A 7 kg compressor floats on four coil springs. I need the piece between each spring's top and the compressor's foot; 160,000 a year.

Take the foot's flat underside as zero and measure down. An 8 mm bolt shank passes through the middle. The spring is 22 mm outside, of 2.2 wire. It carries 17 N at rest, when it is 22 long, and its lower end sits at 24. It must stay centred and not chatter on the aluminium foot.

Inside the spring stands a rubber stop, 11 to 14.4 mm across at its top, which is at 7. Your piece should land on it after 2 mm of downward travel. It works in warm air, up to about 70 °C, and shakes all day.

The heights settle most of it. The spring's lower end at 24 less its 22 mm length leaves 2 mm for a flange, and landing after 2 mm on a stop at 7 puts the lowest face at 5. So a 3 mm ring hangs under a 2 mm flange.

The ring is 17.2 mm outside, 0.2 a side less than the spring's bore, and keeps the spring centred. Inside it is 12.4, so it meets the outer millimetre of the rubber stop and stays clear of the shank. The flange is 24 across, to cover the whole spring end, and its 8.4 hole passes the shank freely.

PA6 stands the warmth and the rubbing, and keeps steel off aluminium. With 160,000 a year and a simple round shape, it is injection moulded, parted at the flat top.

The model, in CadQuery:

```python
"""Spring cup."""

import cadquery as cq

MOUNT_SPRING = (22, 2.2, 22, 24.5)
SPIGOT_H = 3


def turned(*points):
    """A round body from its half section (r, z)."""
    return cq.Workplane("XZ").polyline(points).close().revolve(360, (0, 0), (0, 1))


r = MOUNT_SPRING[0] / 2 - MOUNT_SPRING[1] - 0.2
cup = turned(
    (4.2, 0),
    (12, 0),
    (12, -2),
    (r, -2),
    (r, -2 - SPIGOT_H),
    (r - 2.4, -2 - SPIGOT_H),
    (r - 2.5, -2),
    (4.2, -2),
)

result = cup
```
